A satellite antenna stands upright on top of a drone and needs a weatherproof cover; 3,000 a year.

Take the ledge of the antenna's base as zero. The ledge is 25.2 mm across, and a round spigot of 21.5 mm rises 2.8 mm from it. The antenna element inside is 18 mm in diameter, on the same axis, and its top is 39.5 mm above the ledge. Keep at least 1 mm of air round it.

Satellite signals must pass through the cover from the sides and from above. It sees sun, showers and -10 to 50 °C. People will grab it: allow 20 N sideways at the top.

Metal and carbon fibre would blind the antenna, so the cover is PC-ABS, in a UV-stabilised grade because the plain one turns brittle in the sun. It is moulded as one deep cap with no joint above the ledge for rain to find.

It is 24.6 mm across at the rim and 45.5 mm high. The 21.9 mm bore leaves 0.2 mm all round the spigot for adhesive. Inside and outside both taper 0.55°, so the cap draws off its long core with an even 1.35 mm wall. Near the element's top there is still 1.5 mm of air beside it, and 4.6 mm above.

A 20 N pull at the top bends the rim with 20 × 45.5 = 910 N mm. On a section modulus of 543 mm³ that is 1.7 MPa, so stiffness and moulding set the wall, not strength. The top is 1.4 mm thick, with a 1.8 mm radius outside. The gate sits in the middle of the top, so the melt presses evenly on the core and drives the air down to the rim, where the mould parts. From a gate at the rim it would close round a pocket of air in the top.

CAD program (FreeCAD, mm):

```python
"""RTK radome."""

import math

import FreeCAD as App
import Part
from FreeCAD import Vector

RTK_BASE_H = 13.5
RTK_D = 24.6
RTK_H = 59


def tan(degrees):
    return math.tan(math.radians(degrees))


def rounded_cone(r1, r2, height, radius):
    """An upright cone from z = 0 with its top edge rounded."""
    cone = Part.makeCone(r1, r2, height)
    top = [e for e in cone.Edges if e.CenterOfMass.z > height - 0.01]
    return cone.makeFillet(radius, top)


r, length = RTK_D / 2, RTK_H - RTK_BASE_H
outside = rounded_cone(r, r - length * tan(0.55), length, 1.8)
inside = rounded_cone(r - 1.35, r - 1.35 - length * tan(0.55), length - 1.4, 0.6)

result = outside.cut(inside)
Part.show(result)
```
